To strengthen a stretch-film wrap, the lower edge of the film is pushed up and gathered into a rope by a small wheel. It turns on a horizontal shoulder screw, 9.98 mm across, whose head is 16 mm wide and leaves 20 mm to the face of the slide that carries it. The slide lifts it by 200 mm with up to 150 N. Film runs over it at up to 1.3 m/s and must neither tear nor slip off sideways. At its lowest place the screw's axis is 56 mm above a steel plate. The hall is dusty, nobody will oil it, and 120 are needed a year.

Film tears on burrs and sticks to rubber, so the wheel should be smooth and slippery and run without oil. Acetal bar is smooth and slippery, but as its own bearing it fails at full force, as the sum below shows, so the wheel runs on a bronze bush. The wheel is turned, grooved, rounded, bored and parted off in one go, and the bush is then pressed in.

The width of 19.6 mm leaves 0.4 mm of side play on the 20 mm shoulder, and the bush's 10 mm bore runs free on the 9.98 mm screw. The outside is 36 mm. A groove 11.6 mm wide and 5 mm deep gathers the rope between two 4 mm rims, which keep it from slipping off. At 150 N the bore carries 150 / (10 x 19.6) = 0.77 MPa. With film at full speed on the groove's 26 mm floor, the bore rubs at 1.3 x 10 / 26 = 0.5 m/s, and 0.77 x 0.5 = 0.38 MPa m/s is nearly four times the 0.1 or so that dry acetal bears. A plain acetal bore would overheat and wear out when both come together. So the wheel is bored to 14 mm for a pressed-in, oil-filled bronze bush, bore 10 and faced to 19.6 mm long, which bears over 1 MPa m/s and needs no oiling. That leaves 6 mm of acetal under the groove. Wear in the bore is still to be tested.

On sharp rims turning leaves burrs that tear film, so each of the rims' four edges has a radius of 1 mm.

CAD program (FreeCAD, mm):

```python
"""Roping wheel. Its axis, horizontal in use, is z here; the face toward the slide lies on z = 0."""

import FreeCAD as App
import Part
from FreeCAD import Vector

PIN_LENGTHS = (16, 20, 35)
PIN_PLAY = 0.2
BUSH_SEAT = 14  # for a pressed-in, oil-filled bronze bush, bore 10, as long as the wheel is wide
ROPING_D = 36
ROPING_GROOVE = (5, 4)
ROPING_EDGE = 1  # radius on the rims' edges, where a burr would tear the film


def half_section(points):
    """A face through (radius, z) points, to be revolved about z."""
    return Part.Face(Part.makePolygon([Vector(x, 0, z) for x, z in [*points, points[0]]]))


r, w, bore, (deep, rim) = ROPING_D / 2, PIN_LENGTHS[1] - 2 * PIN_PLAY, BUSH_SEAT / 2, ROPING_GROOVE
wheel = half_section([(bore, 0), (r, 0), (r, rim), (r - deep, rim), (r - deep, w - rim), (r, w - rim), (r, w), (bore, w)]).revolve(Vector(0, 0, 0), Vector(0, 0, 1), 360)
wheel = wheel.makeFillet(ROPING_EDGE, [edge for edge in wheel.Edges if isinstance(edge.Curve, Part.Circle) and edge.Curve.Radius > r - deep / 2])

result = wheel
Part.show(result)
```
